Design the sliding leg of a screw jack for trailers. It runs in a housing tube of 51.95 mm bore. A rounded key on that bore, about 9 mm wide, has its crest 22.5 mm from the axis, and must keep the leg from turning against 14.5 N·m in use.

A foot plate closes the lower end. On the upper end sits the lead nut: its flange pushes down on the leg with up to 8.9 kN, 357.8 mm above the foot plate. Below the flange, a spigot 46.4 mm across reaches 14 mm into the leg. Flange and spigot follow the leg's outline, with its groove for the key, and the spigot has 0.2 mm of play all round, so the nut can't turn in the leg. It has a ring groove, 42.6 mm in diameter, from 3 to 10 mm below the flange. When the jack is wound in, the leg and foot hang from the nut, under 2 kg in all.

Outdoors, some grease, 50,000 a year.

One section all along suits both the sliding and the key, so the leg is rolled from 2 mm S235 strip, groove included, seam welded and cut to 357.8 mm. At 50.8 mm outside it has 1.15 mm of play in the bore. Its section is a little over 300 mm², so 8.9 kN gives about 29 MPa.

The groove is 3.6 mm deep. Its floor lies 21.8 mm from the axis, which leaves 0.7 mm under the key's crest. The flanks slope at 36° and no inside bend is tighter than the wall's own 2 mm, so the strip forms without cracking.

The flange rests on the cut end and takes the lifting load there. For the hanging load, three small dimples are pressed into the wall once the nut is in. They are 2 mm deep, stop just short of the bottom of the ring groove, and catch on its lower flank.

The model, in FreeCAD:

```python
"""Inner tube."""

import FreeCAD as App
import Part
from FreeCAD import Vector
from math import acos, cos, degrees, radians, sin

INCH = 25.4
WASHER_T = 2.5
BEARING_H = 9
CRANK_Z = 416
STAKES = 3
DENT_R = 3
DENT_ABOVE = 2
DIMPLE_DEPTH = 2
FOOT_T = 4.5
LEG_D = 2 * INCH
LEG_WALL = 2
LEG_R = LEG_D / 2
GROOVE_DEPTH, GROOVE_FLOOR, GROOVE_SLOPE, GROOVE_R, GROOVE_EDGE = 3.6, 2, 36, 2.5, 4
GROOVE_CENTRE = App.Rotation(Vector(0, 0, 1), -GROOVE_SLOPE).multVec(
    Vector(GROOVE_FLOOR / 2, LEG_R - GROOVE_DEPTH + GROOVE_R, 0)
)
EDGE_TURN = degrees(acos((GROOVE_CENTRE.y - GROOVE_R - GROOVE_EDGE) / (LEG_R - GROOVE_EDGE)))
GROOVE_FLANK = (LEG_R - GROOVE_EDGE) * sin(radians(EDGE_TURN)) - GROOVE_CENTRE.x
GEAR_BACK = 23
PLATE_T = 6
PLATE_TOP = CRANK_Z - GEAR_BACK - WASHER_T
PLATE_Z = PLATE_TOP - PLATE_T
LEAD = INCH / 8
COLLAR_L = 6
SHOULDER_Z = PLATE_Z - BEARING_H
NUT_TOP = SHOULDER_Z - COLLAR_L - LEAD  # one turn short of wound right in
NUT_FLANGE = 4
NECK_AT = 3
NECK_L = 7
LEG_L = round(NUT_TOP - NUT_FLANGE - FOOT_T, 2)


def leg_outline(inset=0):
    """The grooved outline of the inner tube, moved in by inset."""
    slope = radians(GROOVE_SLOPE)
    end = radians(GROOVE_SLOPE - EDGE_TURN)
    root_r = GROOVE_R + inset
    edge_r = GROOVE_EDGE - inset

    floor_x, floor_y = GROOVE_FLOOR / 2, LEG_R - GROOVE_DEPTH - inset

    def root_point(angle):
        return floor_x + root_r * sin(angle), floor_y + root_r * (1 - cos(angle))

    root_x, root_y = root_point(slope)
    flank_x = root_x + GROOVE_FLANK * cos(slope)
    flank_y = root_y + GROOVE_FLANK * sin(slope)

    def edge_point(angle):
        return (
            flank_x + edge_r * (sin(slope) - sin(angle)),
            flank_y + edge_r * (cos(angle) - cos(slope)),
        )

    edge_x, edge_y = edge_point(end)
    root_mid_x, root_mid_y = root_point(slope / 2)
    edge_mid_x, edge_mid_y = edge_point((slope + end) / 2)

    curves = [
        Part.LineSegment(Vector(-floor_x, floor_y, 0), Vector(floor_x, floor_y, 0)),
        Part.Arc(
            Vector(floor_x, floor_y, 0),
            Vector(root_mid_x, root_mid_y, 0),
            Vector(root_x, root_y, 0),
        ),
        Part.LineSegment(Vector(root_x, root_y, 0), Vector(flank_x, flank_y, 0)),
        Part.Arc(
            Vector(flank_x, flank_y, 0),
            Vector(edge_mid_x, edge_mid_y, 0),
            Vector(edge_x, edge_y, 0),
        ),
        Part.Arc(
            Vector(edge_x, edge_y, 0),
            Vector(0, inset - LEG_R, 0),
            Vector(-edge_x, edge_y, 0),
        ),
        Part.Arc(
            Vector(-edge_x, edge_y, 0),
            Vector(-edge_mid_x, edge_mid_y, 0),
            Vector(-flank_x, flank_y, 0),
        ),
        Part.LineSegment(Vector(-flank_x, flank_y, 0), Vector(-root_x, root_y, 0)),
        Part.Arc(
            Vector(-root_x, root_y, 0),
            Vector(-root_mid_x, root_mid_y, 0),
            Vector(-floor_x, floor_y, 0),
        ),
    ]
    return Part.Face(Part.Wire([curve.toShape() for curve in curves]))


def leg_blank():
    """The inner tube before it is staked."""
    length = Vector(0, 0, LEG_L)
    return leg_outline().extrude(length).cut(leg_outline(LEG_WALL).extrude(length))


def dimples(radius):
    """A ball of the given radius at every stake."""
    ball = Part.makeSphere(
        radius,
        Vector(LEG_R - DIMPLE_DEPTH + DENT_R, 0, LEG_L - NECK_AT - NECK_L + DENT_ABOVE),
    )
    return Part.makeCompound(
        [
            ball.rotated(Vector(0, 0, 0), Vector(0, 0, 1), -90 + i * 360 / STAKES)
            for i in range(STAKES)
        ]
    )


neck = Part.makeCylinder(LEG_R - LEG_WALL / 2, NECK_L, Vector(0, 0, LEG_L - NECK_AT - NECK_L))
bulges = dimples(DENT_R + LEG_WALL).common(neck)

# staked into the nut's groove, on its lower flank: the leg hangs on these
result = leg_blank().fuse(bulges).cut(dimples(DENT_R)).removeSplitter()
Part.show(result)
```
